The top of a shop robot's mast is closed by two shells, and this is the front one; 200 a year. Positions are from the robot's centre, x forward and y left, with heights from the floor.

It continues the shell below, which ends at 1,469.5: 170 mm wide at x = 44, sides closing by 1.2°, and a front of radius 210 reaching x = 108. The rear shell meets it at x = 44, with a ridge 1,866 high, crowned sideways at radius 260. On the right a window strip, 140 mm wide about x = 0, ends in a peak at x = 44, height 1,825, and falls 38° to the front; it needs 1 mm all round. Ribs at 1,520 and 1,715 have M4 threads in the left side at x = 58, and separate hooks hold the right side to them. A wireless antenna stands inside, up to 1,771. A push of 100 N may land on it.

A metal cap would shield the antenna, so the shell is plastic: PC-ABS V0, tougher than plain ABS where people push. At this volume it is thermoformed, 3 mm thick, and routed to its edges.

The shape has to leave the mould forward, away from the joint. The sides already close by 1.2°, and the ridge falls by 2° near the joint for the same reason. It then turns through a 30 mm radius into a roof of 38°, parallel to the window's upper edge, so the white border above the window stays nearly even. The roof stays crowned from side to side, which stiffens it, and its edges are rounded by 12 mm.

The right side is cut out 1 mm clear of the window. The left side has two 4.5 mm holes at x = 58, at 1,520 and 1,715 mm. The joint faces stand 0.25 mm back from x = 44, which gives a 0.5 mm seam with the rear shell.

CAD program (build123d, mm):

```python
"""Front head shell."""

import functools
import math
from build123d import *

FRONT, REAR = 1, -1
CLEAR = {3: 3.4, 4: 4.5, 5: 5.5, 6: 6.6, 8: 9}  # clearance holes, ISO 273 medium
WALL, SEAM = 3, 0.5
RUN_OUT = 15  # a formed shape runs on so far past its trimmed edge
MAST_L, MAST_W, MAST_BOW, MAST_CORNER, MAST_SPLIT = 216, 170, 210, 14, 44
MAST_TAPER = 1.2  # draft of the sides
HEAD_LOW = 1470
CREST_Z = 1866
GABLE = {FRONT: 38, REAR: 32}
CREST_R, CROWN_R, HEAD_EDGE = 30, 260, 12
CREST_DRAFT = 2
SHELL_SCREW_X, SHELL_FLOAT = 58, 5.5  # a long shell is fixed at its middle rib and grows in wider holes at the others
STRIP_W = 140
STRIP_LOW = 540
STRIP_PEAK = 1826
STRIP_R = 4.5
STRIP_GAP = 1
RIB_Z = (630, 1025, 1420, 1520, 1715)


def sin(degrees):
    return math.sin(math.radians(degrees))


def cos(degrees):
    return math.cos(math.radians(degrees))


def tan(degrees):
    return math.tan(math.radians(degrees))


def facing(point, normal, x=None):
    """The place at a point whose z looks along the normal."""
    return Plane(point, x_dir=x, z_dir=normal).location


def half_outline(form, split, way, inset=0, start=-RUN_OUT):
    """One half of a cover's plan: two tapering sides, their corners and the bow between them."""
    reach, bow, half, corner, taper = form
    out, along = Vector(sin(taper), cos(taper)), Vector(cos(taper), -sin(taper))
    hub = Vector(reach - way * split - bow, 0)
    side = half * cos(taper) - hub.dot(out)
    centre = hub + out * (side - corner) + along * math.sqrt((bow - corner) ** 2 - (side - corner) ** 2)
    spoke = (centre - hub).normalized()
    points = [Vector(start, half - inset / cos(taper) - start * tan(taper))] + [centre + v * (corner - inset) for v in (out, (out + spoke).normalized(), spoke)]
    left, right = ([Vector(split + way * p.X, hand * p.Y) for p in points] for hand in (way, -way))
    return Wire([Edge.make_line(*right[:2]), Edge.make_three_point_arc(*right[1:]), Edge.make_three_point_arc(right[3], (way * (reach - inset), 0), left[3]),
                 Edge.make_three_point_arc(*left[:0:-1]), Edge.make_line(*left[1::-1])])


def shut(outline):
    return Face(Wire([*outline.edges(), Edge.make_line(outline @ 1, outline @ 0)]))


MAST_FORM = (MAST_L / 2, MAST_BOW, MAST_W / 2, MAST_CORNER, MAST_TAPER)


def mast_half(way, inset):
    return shut(half_outline(MAST_FORM, MAST_SPLIT, way, inset))


def seam_plane(split, way):
    """Where a half shell ends; its normal points into the shell."""
    return Plane((split + way * SEAM / 2, 0, 0), x_dir=(0, 1, 0), z_dir=(way, 0, 0))


def mast_side(x, z, inset=0):
    """The place on the mast's left side, looking out."""
    way = FRONT if x > MAST_SPLIT else REAR
    y = MAST_W / 2 - abs(x - MAST_SPLIT) * tan(MAST_TAPER)
    return facing((x, y, z), (way * sin(MAST_TAPER), cos(MAST_TAPER), 0), (-cos(MAST_TAPER), way * sin(MAST_TAPER), 0)) * Pos(0, 0, -inset)


def trimmed(outside, inside, seam, low, top):
    """A formed shell, cut to its seam and between two planes."""
    with BuildPart() as shell:
        add(outside)
        add(inside, mode=Mode.SUBTRACT)
        split(bisect_by=seam)
        split(bisect_by=low)
        if top:
            split(bisect_by=top, keep=Keep.BOTTOM)
    return shell.part


def strip_outline(grow):
    """The optical strip seen from the right: x and z."""
    half = STRIP_W / 2
    eaves = [(way * half, STRIP_PEAK - abs(way * half - MAST_SPLIT) * tan(GABLE[way])) for way in (FRONT, REAR)]
    with BuildSketch() as strip:
        Polygon((-half, STRIP_LOW), (half, STRIP_LOW), eaves[0], (MAST_SPLIT, STRIP_PEAK), eaves[1], align=None)
        fillet(strip.vertices(), STRIP_R)
        if grow:
            offset(amount=grow)
    return strip.face()


def strip_opening():
    return Solid.extrude(Plane.XZ * strip_outline(STRIP_GAP), (0, -MAST_W, 0))


@functools.cache
def head_form(way, wall):
    """The mast's section under a gable, which is crowned from side to side."""
    low, sky = HEAD_LOW - RUN_OUT, CROWN_R + 3 * RUN_OUT
    fall = Vector(way * cos(CREST_DRAFT), -sin(CREST_DRAFT))
    crest = Vector(MAST_SPLIT - way * wall * sin(CREST_DRAFT), CROWN_R - wall * cos(CREST_DRAFT))
    with BuildPart() as form:
        extrude(Pos(0, 0, low) * mast_half(way, wall), CREST_Z + RUN_OUT / 3 - low, dir=(0, 0, 1))
        with BuildSketch(Plane((0, 0, CREST_Z - CROWN_R), x_dir=(1, 0, 0), z_dir=(0, -1, 1))):
            with BuildLine():
                ridge = Line(crest - fall * 2 * RUN_OUT, crest)
                turn = JernArc(crest, fall, CREST_R - wall, -way * (GABLE[way] - CREST_DRAFT))
                roof = PolarLine(turn @ 1, (MAST_L / 2 - way * MAST_SPLIT) / cos(GABLE[way]), direction=turn % 1)
                Polyline(roof @ 1, ((roof @ 1).X, sky), ((ridge @ 0).X, sky), ridge @ 0)
            make_face()
        revolve(axis=Axis((0, 0, CREST_Z - CROWN_R), (1, 0, 0)), revolution_arc=90, mode=Mode.SUBTRACT)
        roofs = form.faces().filter_by(lambda f: f.normal_at().Z > 0.3)
        brim = [e for e in form.edges() if sum(e in f.edges() for f in roofs) == 1 and way * (e.center().X - MAST_SPLIT) > 1 - RUN_OUT]
        fillet(brim, HEAD_EDGE - wall)
    return form.part


def shell_holes(low, top):
    """Height and diameter of a shell's screw holes."""
    return [(z, SHELL_FLOAT if z in (RIB_Z[0], RIB_Z[2]) else CLEAR[4]) for z in RIB_Z if low < z < top]


form = head_form
way = FRONT
low = HEAD_LOW
top = None

with BuildPart() as shell:
    add(trimmed(form(way, 0), form(way, WALL), seam_plane(MAST_SPLIT, way), Plane.XY.offset(low), Plane.XY.offset(top) if top else None))
    add(strip_opening(), mode=Mode.SUBTRACT)
    for z, d in shell_holes(low, top or CREST_Z):
        with Locations(mast_side(way * SHELL_SCREW_X, z)):
            Hole(d / 2, 2 * WALL)

result = shell.part
```
